Design the plain bearing for the inboard end of a track's sprocket drum. It turns with the drum, round a fixed, hard-chromed sleeve.

The sleeve is ground to 145 mm and then gains 0.05 mm of chrome on its surface. The drum is aluminium, with a 155 mm seat; 25 mm of its length is free between a wiper and an inner shoulder. Two 6 mm pins, opposite each other, reach 3.1 mm into the seat, 11 mm from the wiper end.

The bearing carries 1.6 kN at 32 rpm. It runs without grease in filtered sea water, and must neither seize when soaked and warm nor come loose in cold water. Twenty-four are needed each year.

Pressure is low: 1.6 kN over 145 × 25 mm is 0.44 MPa, at 0.24 m/s. The fit is the real problem. Most plastics shrink more than aluminium in the cold and would let go of the seat. Phenolic fabric laminate shrinks no more than the aluminium does, and it runs well in water.

I turn it from rolled tube to 155.08 mm outside, a 0.08 mm press fit. The bore is 145.7 mm. Chrome takes 0.1 mm of that 0.7 mm and the press fit about 0.08 mm, so a little over 0.5 mm of play is left for the laminate to swell into.

Two blind holes, 7 mm wide and 3.5 mm deep, take the pins with room to spare, so the bush cannot turn or creep out even if the grip fades. About 1.2 mm of wall remains under them, which keeps the running face whole. The rims at both ends have 1 mm chamfers.

CAD program (FreeCAD, mm):

```python
"""Sprocket bush."""

import FreeCAD as App
import Part
from FreeCAD import Vector

RACE_D = 145
RING_BUSH_OD = 155
RING_BUSH_L = 25
RING_BUSH_PLAY = 0.7  # leaves room for the sleeve's chrome, the press fit and the laminate's swelling in water
BUSH_PIN_AT = 11
BUSH_PIN_HOLE = (7, 3.5)
BOTH = (-1, 1)


bore, seat = RACE_D + RING_BUSH_PLAY, RING_BUSH_OD + 0.08  # fabric laminate shrinks no more than its aluminium seat, so the grip stays in cold water
bush = Part.makeCylinder(seat / 2, RING_BUSH_L).cut(Part.makeCylinder(bore / 2, RING_BUSH_L))
bush = bush.makeChamfer(1, [e for e in bush.Edges if isinstance(e.Curve, Part.Circle)])

d, depth = BUSH_PIN_HOLE
for k in BOTH:
    floor = Vector(0, k * (seat / 2 - depth), BUSH_PIN_AT)
    bush = bush.cut(Part.makeCylinder(d / 2, depth + 1, floor, Vector(0, k, 0)))

result = bush
Part.show(result)
```
